A small jointed arm stands on a bench and swivels by hand. This part holds its foot. Heights are from the foot's end face, radii from the swivel axis.

- Foot: 31.6 mm diameter, 16.2 mm long, lifted out upward.
- Lock screw: radial, 7.6 mm up, 8 mm thread of 2 mm pitch, 20.6 mm long under an 11.6 mm knob. Its cone pushes the foot inward and down. When tight, its tip stands at radius 13.0 mm, with 1.2 mm left under the knob.
- The locked foot must not rock, and must hold 0.2 N m.
- Tipping moment: 0.5 N m, any direction.
- The arm sweeps over the part at 17.8 mm.
- Bench fixing: two ISO 7049 ST4.2 pan-head screws, driven from above.
- Bench space: 85 x 85 mm, knob included.
- Dry room, up to 35 °C.
- 100 a year, no tooling.

With no tooling allowed, the base is filament-printed in PLA, flange down, so that the socket prints upright and round.

The socket is 32 mm across with a 2.4 mm floor. Opposite the lock screw it has two flats at right angles. The screw presses the foot into this V and onto the floor, so it has no play left to rock in. The collar is 48 mm across, an 8 mm wall, and ends 16.2 mm above the floor, 1.6 mm under the sweeping arm.

The screw's length puts the boss's face at 32.4 mm from the axis. A 10 mm wide foot carries the boss's underside, so it needs no support. The thread lies on its side, so its top is a plain roof where ridges would droop.

Two lugs take the bench screws at 59 mm centres, with 8.6 mm seats just clear of the collar. A 0.5 N m tip over the flange's edge pulls on them with only about 16 N together.

The part in CadQuery (millimetres):

```python
"""Base. z = 0 is its underside, on the bench; the foot's end face, from which the brief counts heights, is at z = FLOOR_T."""

import math
import cadquery as cq

PLAY = 0.2  # a side, taken off the shaft
EDGE = 0.4  # chamfer on bed edges
FLANK = 35  # of threads: prints without drooping
ROOF_ROOM = 0.2  # over a lying hole, for its bridge to sag into
THREAD_D = 8  # the lock screw's thread
THREAD_PITCH = 2
THREAD_DEPTH = 0.85
THREAD_CREST = 0.45
FOOT_BITE = 2.8  # how deep the tip stands in the groove round the foot
VEE_RELIEF = 0.5  # between the seat's two flats
LOCK_GAP = 1.2  # under the knob when the cone first bears
FLANGE_D = 62
FLANGE_T = 3.6
COLLAR_D = 48
COLLAR_H = 18.6
BASE_EDGE = 1.2
COLLAR_EDGE = 2
SOCKET_D = 32
FLOOR_T = 2.4
LUG_W = 13
LUG_REACH = 36.5
LUG_ROOT = 21
LUG_ROOT_H = 15
BENCH_HOLES = 59
BENCH_HOLE_D = 4.5  # for ISO 7049 ST4.2 pan-head screws
BENCH_SEAT_D = 8.6
LOCK_Z = 10
BOSS_D = 14
BOSS_FOOT = 10  # carries the boss's underside
BOSS_REACH = 32.4
FOOT_H = COLLAR_H - FLOOR_T
LOCK_L = BOSS_REACH + LOCK_GAP - (SOCKET_D / 2 - PLAY - FOOT_BITE)
THREAD_ROOT = THREAD_D / 2 - THREAD_DEPTH  # radius


def threaded_rod(length):
    """A right-hand thread along z, with a crest on +x at z = 0. It runs on past z = 0 and z = length."""
    pitch, root, crest = THREAD_PITCH, THREAD_ROOT, THREAD_D / 2
    turns = math.ceil(length / pitch)
    out = crest + pitch / 40
    narrow = THREAD_CREST / 2
    wide = narrow + (out - root) * math.tan(math.radians(FLANK))
    groove = (
        cq.Workplane("XZ")
        .polyline([(root, -narrow), (out, -wide), (out, wide), (root, narrow)])
        .close()
        .sweep(cq.Wire.makeHelix(pitch, pitch, root), isFrenet=True)
        .val()
    )
    grooves = cq.Workplane().newObject(
        [groove.moved(cq.Location((0, 0, (turn + 0.5) * pitch))) for turn in range(-2, turns + 1)]
    )
    return (
        cq.Workplane("XY", origin=(0, 0, -pitch / 3))
        .circle(crest)
        .extrude(length + 2 * pitch / 3)
        .rotate((0, 0, 0), (0, 0, 1), 100)
        .cut(grooves)
    )


def tapped_hole(length):
    """The room of a female thread from z = 0 to length, countersunk at z = 0."""
    mouth, core = THREAD_D / 2 + 0.1, THREAD_ROOT - 0.1
    return threaded_rod(length).union(cq.Workplane(obj=cq.Solid.makeCone(mouth, core, mouth - core)))


def roof(r, length):
    """The top of a lying hole, toward +x: two 45 degree slopes and a short bridge, in place of a round arch."""
    side = r / math.sqrt(2)
    top = r + ROOF_ROOM
    bridge = 2 * side - top  # half its width
    return (
        cq.Workplane("XY")
        .polyline([(0, 0), (side, -side), (top, -bridge), (top, bridge), (side, side)])
        .close()
        .extrude(length)
    )


def lying_thread(length):
    """The room of a female thread that is printed lying, +x up: no thread hangs from its roof."""
    return roof(THREAD_D / 2 + PLAY, length).union(tapped_hole(length))


def vee_seat(d, heading):
    """The section of a swivel's bore, with two flats at right angles on the side toward heading."""
    r, relief = d / 2, d / 2 + VEE_RELIEF
    end = 45 - math.degrees(math.acos(r / relief))  # where a flat runs into the relief

    def at(radius, angle):
        a = math.radians(heading + angle)
        return (radius * math.cos(a), radius * math.sin(a))

    return (
        cq.Sketch()
        .arc(at(r, 45), at(r, 180), at(r, -45))
        .segment(at(relief, -end))
        .arc(at(relief, 0), at(relief, end))
        .close()
        .assemble()
    )


BOSS_FACE = cq.Plane(origin=(0, -BOSS_REACH, LOCK_Z), xDir=(0, 0, 1), normal=(0, 1, 0))

flange = cq.Workplane("XY").circle(FLANGE_D / 2).extrude(FLANGE_T).faces(">Z").edges().fillet(BASE_EDGE)
collar = cq.Workplane("XY").circle(COLLAR_D / 2).extrude(COLLAR_H).faces(">Z").edges().fillet(COLLAR_EDGE)
lugs = (
    cq.Workplane("XZ")
    .polyline(
        [
            (-LUG_REACH, 0),
            (LUG_REACH, 0),
            (LUG_REACH, FLANGE_T),
            (LUG_ROOT, LUG_ROOT_H),
            (-LUG_ROOT, LUG_ROOT_H),
            (-LUG_REACH, FLANGE_T),
        ]
    )
    .close()
    .extrude(LUG_W / 2, both=True)
    .edges("not (|X or |Y or |Z)")
    .fillet(BASE_EDGE)
)
boss = (
    cq.Workplane("XZ")
    .moveTo(0, LOCK_Z / 2)
    .rect(BOSS_FOOT, LOCK_Z)
    .extrude(BOSS_REACH)
    .moveTo(0, LOCK_Z)
    .circle(BOSS_D / 2)
    .extrude(BOSS_REACH)
)
# blind socket
socket = cq.Workplane("XY", origin=(0, 0, FLOOR_T)).placeSketch(vee_seat(SOCKET_D, 90)).extrude(FOOT_H)
socket_mouth = cq.Solid.makeCone(
    SOCKET_D / 2 - BASE_EDGE,
    SOCKET_D / 2 + BASE_EDGE,
    2 * BASE_EDGE,
    pnt=cq.Vector(0, 0, COLLAR_H - 2 * BASE_EDGE),
)

base = (
    flange.union(collar)
    .union(lugs)
    .faces("<Z")
    .edges()
    .chamfer(EDGE)
    .union(boss)
    .cut(socket)
    .cut(socket_mouth)
    .faces(">Z")
    .workplane(origin=(0, 0, COLLAR_H))
    .rarray(BENCH_HOLES, 1, 2, 1)
    .cboreHole(BENCH_HOLE_D, BENCH_SEAT_D, COLLAR_H - FLANGE_T - EDGE)
    .cut(cq.Workplane(obj=lying_thread(LOCK_L).val().moved(BOSS_FACE.location)))
)

result = base
```
